- Job: joins a bought drive wheel to the keyed axle of an indoor robot.
- Datum: the face that rests on a 22 mm sleeve on the axle; distances run outward from it.
- Axle: 17 mm, ends at 21.5. Key 5 × 5 × 16, standing 2 mm out of the shaft, middle at 10.5.
- An M6 screw in the axle's end, with a 25 mm washer, must clamp the hub and not bottom on the axle.
- Wheel: centring bore 32, web 6 thick with its inner face at 12, five 6.6 mm holes on a 52 mm circle. Its M6 × 16 screws come from outside.
- Room: inside a rim of 151 mm. A fixed housing ends 1 mm behind the datum.
- Torque 30 N m at peak; tyre load 210 N upward, 300 N lengthways.
- Two per robot, 720 a year.

The key decides the material. At 30 N m it pushes with 30,000 / 8.5 = 3,530 N on a flank of 11 × 2 mm, which is 160 MPa. 7075-T6 carries that with a factor of about three; 6061 would have well under two.

The hub is turned and bored in aluminium, and the keyway is broached right through. It is 22 mm long, so the whole key lies inside, and the washer meets the hub half a millimetre before the axle's end.

A flange of 70 mm, 12 mm thick, takes the five M6 threads. Its wheel screws engage over 10 mm, and 6 mm of metal stays outside each thread. The flange's outer face stands at 12, where the wheel's web must sit. A pilot of 31.95 mm centres the wheel, so that the screws only have to clamp it.

CAD program (build123d, mm):

```python
"""Wheel hub."""

from build123d import *

WHEEL_BOLT_R = 26
WHEEL_BEARING = (17, 40, 12, 24.4)
HUB_FLANGE = 12
HUB_L = 22
HUB_PILOT_D = 32
AXLE_KEY = (5, 16, 3)
UP = (Align.CENTER, Align.CENTER, Align.MIN)
CUT = Mode.SUBTRACT


def ring(radius, count, z=0, start=0):
    return [Rot(0, 0, start + 360 * k / count) * Pos(radius, 0, z) for k in range(count)]


WHEEL_BOLTS = ring(WHEEL_BOLT_R, 5, start=36)


def block(x0, x1, y0, y1, z0, z1, mode=Mode.ADD):
    with Locations(((x0 + x1) / 2, (y0 + y1) / 2, (z0 + z1) / 2)):
        Box(x1 - x0, y1 - y0, z1 - z0, mode=mode)


def rod(d, z0, z1, mode=Mode.ADD):
    with Locations((0, 0, z0)):
        Cylinder(d / 2, z1 - z0, align=UP, mode=mode)


def holes(places, d, reach=12):
    with Locations(*places):
        Cylinder(d / 2, 2 * reach, mode=CUT)


def shape(corners, plane=Plane.XY, cut=None):
    """A polygon on a plane. A corner (u, v, size) is rounded, or broken if cut is chamfer."""
    with BuildSketch(plane) as sketch:
        Polygon(*[corner[:2] for corner in corners], align=None)
        for u, v, size in (corner for corner in corners if len(corner) > 2):
            (cut or fillet)(sketch.vertices().sort_by_distance((u, v, 0))[0], size)
    return sketch.sketch


def turned(corners, mode=Mode.ADD):
    """Revolves a half section of (diameter, z) or (diameter, z, chamfer) about z."""
    revolve(shape([(d / 2, *rest) for d, *rest in corners], Plane.XZ, chamfer), Axis.Z, mode=mode)


def keyway_top(d, key):
    return d / 2 + key[0] - key[2] + 0.3


def keyed_bore(d, key, z0, z1):
    rod(d, z0, z1, CUT)
    block(0, keyway_top(d, key), -key[0] / 2, key[0] / 2, z0, z1, CUT)


bore, outside = WHEEL_BEARING[0] + 0.04, 2 * WHEEL_BOLT_R + 18
with BuildPart() as hub:
    turned([(bore, 0, 0.5), (outside, 0, 1), (outside, HUB_FLANGE, 0.5), (HUB_PILOT_D - 0.05, HUB_FLANGE), (HUB_PILOT_D - 0.05, HUB_L, 1), (bore, HUB_L, 0.5)])
    keyed_bore(WHEEL_BEARING[0], AXLE_KEY, 0, HUB_L)
    holes(WHEEL_BOLTS, 6, HUB_FLANGE)

result = hub.part
```
